The back of a 206 kg litter robot, loaded, needs a skirt round its lower edge. Reversing at 0.15 m/s it may meet a low obstacle with this piece first: 2.3 J.

Lengths are behind the drive axle, heights from the floor. The body's outline starts on each flank at 302 mm, 372 mm from the centre line, turns through corners of 200 mm radius and closes at 608 mm across the back, which is slightly bowed. The skirt continues it. On each flank a side skirt ends 1 mm ahead of the 302 mm; leave a gap of 2 mm to it. Supports lie 3 mm inside. Across the back they stand 40 and 152 mm either side of the centre, and on each flank one stands at 322 mm. Each has M4 threads 66 and 112 mm up.

Castors swing close inside the corners, so keep within 40 mm of the outline. The cover above ends at 126 mm; leave 45 mm below for ramps. Ten a year.

I make it as one strip round both corners, about 1.14 m long when flat, so no joint or loose end sits where knocks come. It is 5052-H32 sheet, 3 mm thick to bring the outside flush, cut by laser and rolled to the outline. There are no folded edges, which keeps the castors' room free.

It stands from 52 to 124 mm above the floor, 2 mm below the cover.

Eight 4.5 mm holes match eight of the twelve threads. Across the back one screw per support is enough. The two ends are free edges that a shoe can catch, so they have two screws each, one above the other. Nothing supports the 400 mm round each corner; there the curve has to give the stiffness. A hard knock may dent it, and it comes off with eight screws.

The model, in build123d:

```python
"""Rear skirt. The drive axle is at x = 0 and +x is forward, so the skirt lies at negative x; the floor is z = 0."""

import math
from functools import cache
from build123d import *

SIDES = (-1, 1)
BASE_X, BASE_Y = 608, 380
CORNER_R, FLANK_R = 200, 1300
BASE_PLAN = [((BASE_X, 80), 1500), ((590, 317), CORNER_R), ((300, BASE_Y), FLANK_R)]  # corners of one quarter, with their radii
SKIRT_LOW = 52
SKIRT_HIGH = 124
SKIRT_T = 3
SKIRT_X = 302
END_HANGER_X = -322
HANGER_YS = (-152, -40, 40, 152)
SKIRT_SCREW_Z = (112, 66)
WALL = 3
SEAM = 1
CLEAR = {3: 3.4, 4: 4.5, 5: 5.5, 6: 6.6, 8: 9, 10: 11}


def rounded_plan(quarter, inset):
    """A plan that is symmetric both ways, from the corners and radii of one quarter."""
    corners = quarter + [((-x, y), r) for (x, y), r in quarter[::-1]]
    corners += [((x, -y), r) for (x, y), r in corners[::-1]]
    with BuildSketch() as plan:
        Polygon(*[at for at, _ in corners], align=None)
        for at, r in corners:
            fillet(plan.vertices().sort_by_distance((*at, 0))[0], r)
    return Face(plan.wire().offset_2d(-inset)) if inset else plan.face()


@cache
def base_plan(inset=0):
    return rounded_plan(BASE_PLAN, inset)


def on_plan(x=None, y=None, side=1):
    """A frame on the base's outline, at an x on one side or a y at one end: y points up and z outward."""
    line = Edge.make_line((x, 0), (x, side * 2 * BASE_Y)) if y is None else Edge.make_line((0, y), (side * 2 * BASE_X, y))
    point = base_plan().outer_wire().distance_to_with_closest_points(line)[1]
    out = (point - base_plan(WALL).outer_wire().distance_to_with_closest_points(point)[1]).normalized()
    return Plane(point, x_dir=Vector(0, 0, 1).cross(out), z_dir=out)


def bores(places, d, depth):
    """Flat-bottomed holes that go down the z of each place."""
    return [place * Solid.make_cylinder(d / 2, depth, Plane.XY.offset(-depth)) for place in places]


def plan_band(low, high, outer, inner, ends, near):
    """A strip that follows the base's outline, cut square at two frames; near is a point beside the part that is kept."""
    with BuildPart() as band:
        with BuildSketch(Plane.XY.offset(low)) as strip:
            add(base_plan(outer))
            add(base_plan(inner), mode=Mode.SUBTRACT)
            for end in ends:
                with Locations(Location(end.origin, math.degrees(math.atan2(end.z_dir.Y, end.z_dir.X)))):
                    Rectangle(60, 2 * SEAM, mode=Mode.SUBTRACT)
        extrude(strip.sketch.faces().sort_by_distance(near)[0], amount=high - low, dir=(0, 0, 1), mode=Mode.ADD)
    return band.part


def skirt_screws(frames, heights=SKIRT_SCREW_Z[:1]):
    return [frame.location * Pos(0, z, 0) for frame in frames for z in heights]


def rear_skirt_screws():
    return skirt_screws([on_plan(y=y, side=-1) for y in HANGER_YS]) + skirt_screws([on_plan(x=END_HANGER_X, side=side) for side in SIDES], SKIRT_SCREW_Z)


ends = [on_plan(x=-SKIRT_X, side=side) for side in SIDES]
near = (-BASE_X, 0, 0)
screws = rear_skirt_screws()

with BuildPart() as strip:
    add(plan_band(SKIRT_LOW, SKIRT_HIGH, 0, SKIRT_T, ends, near))
    add(bores([place * Pos(0, 0, 1) for place in screws], CLEAR[4], SKIRT_T + 2), mode=Mode.SUBTRACT)

result = strip.part
```
